- Upper half of the cover round a drone's motor mount and motor controller, at the end of each of four arms.
- Datum: rotor axis at arm height; x outward along the arm, z up.
- Arm: a 40 mm tube, ending at x = -29.
- Mount: flat top at z = 27, reaching x = 51 and y = ±33. Its clamp grips the arm from x = -77 to -29, and reaches y = ±31 and z = 22.5. M3 screws from above at (-13, ±25) and (13, -25).
- The motor's foot, 48 mm across, stands on the mount; a lead boot 16 x 6 mm passes down at (0, 24). The motor's body, 100 mm across, begins at z = 33.5.
- The controller's cooling fins lie below z = -2, from x = 47 to 72, y = ±29. Rotor wash must reach them.
- The lower half meets it at z = 0, with 2.9 mm screws from below at (±22, ±43).
- A bumper on the outer end takes two 2.9 mm screws from inside, at y = ±12, z = 6.
- Sun, rain, spray. 12,000 a year.

The shell has to squeeze between the mount's top at 27 mm and the motor at 33.5 mm. I put its roof at z = 31, with a 1.8 mm wall. That leaves 2.5 mm under the motor, and three short bosses stand on the mount and take the M3 screws.

In plan it is a drum of 61 mm radius round the mount, a beak out to x = 80 over the cooling fins, and a collar back to x = -81 round the arm, with 0.2 mm of play on the tube. A 49 mm hole lets the motor's foot stand on metal, and a slot beside it passes the lead boot.

Seven slots, 4.5 x 16 mm, open the beak's roof over the fins: about 460 mm² for the rotor's wash.

ASA stands the sun, and all openings but two form in the mould's pull. The bumper's two holes lie across it, and drilling them is cheaper than a slide. Four pilot holes take the lower half's screws.

The model, in CadQuery:

```python
"""Upper pod shell."""

import math
import cadquery as cq


def both(*points):
    """The points and their mirror images in the first coordinate."""
    return [(s * p[0], *p[1:]) for p in points for s in ((1, -1) if p[0] else (1,))]


def corners(x, y, at=(0, 0)):
    return [(at[0] + i * x, at[1] + j * y) for i in (1, -1) for j in (1, -1)]


def slope(angle):
    return math.tan(math.radians(angle))


ARM_D = 40
DRAFT = 1
CLEAR = {2.9: 3.3, 3: 3.4, 4: 4.5, 4.2: 4.6, 5: 5.5, 6: 6.6}  # clearance hole of each screw
PILOT = {2.9: 2.3, 4.2: 3.3}  # for thread-forming screws
POD_WALL, POD_EDGE = 1.8, 6
POD_TOP, POD_BEAK, POD_COLLAR = 31, 80, -81
POD_UPPER = [(61, 0), (60, 18), (52, POD_TOP)]
BEAK_UPPER = [((POD_BEAK, 0, 20), (0.38, 0, 1)), ((POD_BEAK, 44, 15), (0.25, 1, 1.2))]
COLLAR_TOP, COLLAR_HALF, COLLAR_BEVEL, BEAK_HALF = 26.5, 33, 13, 46
POD_SCREWS = corners(22, 43)
GUARD_SCREWS = both((12, 6))
POD_VENTS, POD_VENT_X, POD_VENT_W, POD_VENT_PITCH = 7, (57, 73), 4.5, 7  # the rotor's wash passes down through the beak and the controller's fins
MOUNT_TOP = 27
STEM_POSTS = [(-13, 25), (-13, -25), (13, -25)]
BASE_FOOT_D = 48


def oblong(x0, x1, y0, y1, radius):
    return (
        cq.Sketch()
        .push([((x0 + x1) / 2, (y0 + y1) / 2)])
        .rect(x1 - x0, y1 - y0)
        .reset()
        .vertices()
        .fillet(radius)
    )


def pins(points, d, z0, z1, draft):
    """Round posts, d across at z0, that narrow by the draft toward z1."""
    high = z1 - z0
    post = cq.Solid.makeCone(d / 2, d / 2 - high * slope(draft), high)
    return cq.Workplane("XY", origin=(0, 0, z0)).pushPoints(points).eachpoint(lambda loc: post.moved(loc))


def trim(body, point, normal):
    """Cuts off all that lies beyond the point along the normal."""
    beyond = cq.Workplane(cq.Plane(origin=point, normal=normal)).rect(1200, 1200).extrude(1000)
    return body.cut(beyond)


def faceted(facets, radius, inset=0):
    """A body bounded by facets (point, outward normal) and their mirror images across y, with round edges."""
    core = cq.Workplane("XY").box(400, 400, 400)
    for point, normal in facets:
        for side in (1, -1) if normal[1] else (1,):
            p = cq.Vector(point[0], side * point[1], point[2])
            n = cq.Vector(normal[0], side * normal[1], normal[2])
            core = trim(core, p - n.normalized() * radius, n)
    return core.union(core.solids().shell(radius - inset, kind="arc"))


def pod_skin(inset=0):
    """The pod above its seam: a drum, a beak outboard and a collar round the arm."""
    lean, seam = slope(DRAFT), ((0, 0, -20), (0, 0, -1))
    beak = [
        seam,
        ((0, 0, 0), (-1, 0, 0)),
        ((0, 0, POD_TOP - 1), (0, 0, 1)),
        ((POD_BEAK, 0, 0), (1, 0, lean)),
        ((POD_BEAK, BEAK_HALF, 0), (0.12, 1, lean)),
        *BEAK_UPPER,
    ]
    collar = [
        seam,
        ((-10, 0, 0), (1, 0, 0)),
        ((POD_COLLAR, 0, 0), (-1, 0, lean)),
        ((POD_COLLAR, COLLAR_HALF, 0), (-0.3, 1, lean)),
        ((0, 0, COLLAR_TOP), (0, 0, 1)),
        ((POD_COLLAR, COLLAR_HALF, COLLAR_BEVEL), (-0.18, 0.6, 1)),
    ]
    waist = (2 * POD_UPPER[0][0] - POD_UPPER[1][0], -POD_UPPER[1][1])
    profile = (
        cq.Workplane("XZ")
        .polyline([(-inset, waist[1]), waist, *POD_UPPER[1:], (-inset, POD_TOP)])
        .close()
    )
    if inset:
        profile = profile.offset2D(-inset, "intersection")
    drum = profile.revolve(360, (0, 0, 0), (0, 1, 0)).edges("%CIRCLE").fillet(5 - inset)
    skin = drum.union(faceted(beak, POD_EDGE, inset)).union(faceted(collar, POD_EDGE, inset))
    return trim(skin, (0, 0, 0), (0, 0, -1))


def lead_way(play=1):
    """Room for the boot of the stator's leads."""
    return oblong(-8 - play, 8 + play, 21 - play, 27 + play, 2 + play)


room = (
    pod_skin(POD_WALL)
    .cut(pins(POD_SCREWS, 5.6, 0, POD_TOP, -DRAFT / 2))
    .cut(pins(STEM_POSTS, 6, MOUNT_TOP, POD_TOP, -DRAFT))
)

roof = cq.Workplane("XY", origin=(0, 0, MOUNT_TOP))
roof_high = POD_TOP - MOUNT_TOP
shell = (
    pod_skin()
    .cut(room)
    .cut(cq.Workplane("YZ", origin=(POD_COLLAR - 1, 0, 0)).circle((ARM_D + 0.4) / 2).extrude(6))
    .cut(roof.circle((BASE_FOOT_D + 1) / 2).extrude(roof_high))
    .cut(cq.Workplane("XY", origin=(0, 0, MOUNT_TOP)).placeSketch(lead_way()).extrude(roof_high))
    .cut(
        cq.Workplane("XY", origin=(0, 0, MOUNT_TOP))
        .pushPoints(STEM_POSTS)
        .circle(CLEAR[3] / 2)
        .extrude(roof_high)
    )
    # Moulded holes for thread-forming screws
    .cut(pins(POD_SCREWS, PILOT[2.9] + 0.05, 0, 23, 0.6))
)

# The slots in the beak narrow from the inside
vent = (
    cq.Workplane("XY", origin=(0, 0, 19))
    .placeSketch(oblong(*POD_VENT_X, -POD_VENT_W / 2, POD_VENT_W / 2, 1.5))
    .extrude(POD_TOP - 19, taper=DRAFT)
)
for k in range(POD_VENTS):
    shell = shell.cut(vent.translate((0, POD_VENT_PITCH * (k - POD_VENTS // 2), 0)))

shell = shell.cut(
    cq.Workplane("YZ", origin=(POD_BEAK - 4, 0, 0))
    .pushPoints(GUARD_SCREWS)
    .circle(CLEAR[2.9] / 2)
    .extrude(5)
)

result = shell
```
